Four small sliders take the rattle out of a steering shaft's spline, so 800,000 are needed a year. Each sits in a 6 mm round pocket on a coil spring, 5.5 mm outside and 3.3 mm inside, which pushes it outward with 88 N. From the spring's end it is 5 mm to the steel roof that the slider rubs along, for up to 113 mm at a stroke. That roof is flat for only 3.3 mm across; on both sides it slopes in toward the slider at 15 degrees. The sliders are held down while the shaft enters the tube. Everything is greased and may reach 80 °C.

The slider must press on a narrow flat and follow it without jamming. It is injection moulded in acetal, which runs well on greased steel.

- The body is 5.8 mm across, so it has 0.1 mm a side in its pocket, and 5 mm long to stay upright.
- The rubbing face is only 3.2 mm across, because the roof is flat for 3.3. From there the edge is coned back more steeply than the roof's 15 degree sides, which keeps it clear of them and leads it into the tube.
- The pressure on the face is 88 / 8.0 = 11 MPa, which acetal can carry lastingly.
- A 2.5 mm core, 3 mm deep, evens out the walls for moulding. It is narrower than the spring's 3.3 mm inside, so the whole end coil has a seat.

The model, in OpenSCAD:

```openscad
// Pad. Along x from its spring's end. Its face is coned off as a lead-in.

$fn = 96;

PAD_D = 5.8;
PAD_H = 5;
PAD_FACE = 3.2;
PAD_CORE = 2.5;
PAD_ROOF = 2;
CORE_FILLET = 0.5;

r = PAD_D / 2;

core_depth = PAD_H - PAD_ROOF;
core_draft = atan(0.05 / core_depth);

// centre of the fillet, tangent to the core's wall and its blind end
fillet_z = core_depth - CORE_FILLET;
fillet_r = PAD_CORE / 2 - fillet_z * tan(core_draft) - CORE_FILLET / cos(core_draft);
fillet_steps = 24;

// half section: [radius, height]
module profile() {
    polygon(concat(
        [
            [PAD_CORE / 2, 0],
            [r, 0],
            [r - 0.04, PAD_H - 0.6],
            [PAD_FACE / 2, PAD_H],
            [0, PAD_H],
            [0, core_depth],
        ],
        // the core's blind end is its narrowest circle
        [
            for (i = [0 : fillet_steps])
                let (a = i * (90 - core_draft) / fillet_steps)
                [fillet_r + CORE_FILLET * sin(a), fillet_z + CORE_FILLET * cos(a)]
        ]
    ));
}

rotate([0, 90, 0])
    rotate_extrude()
        profile();
```
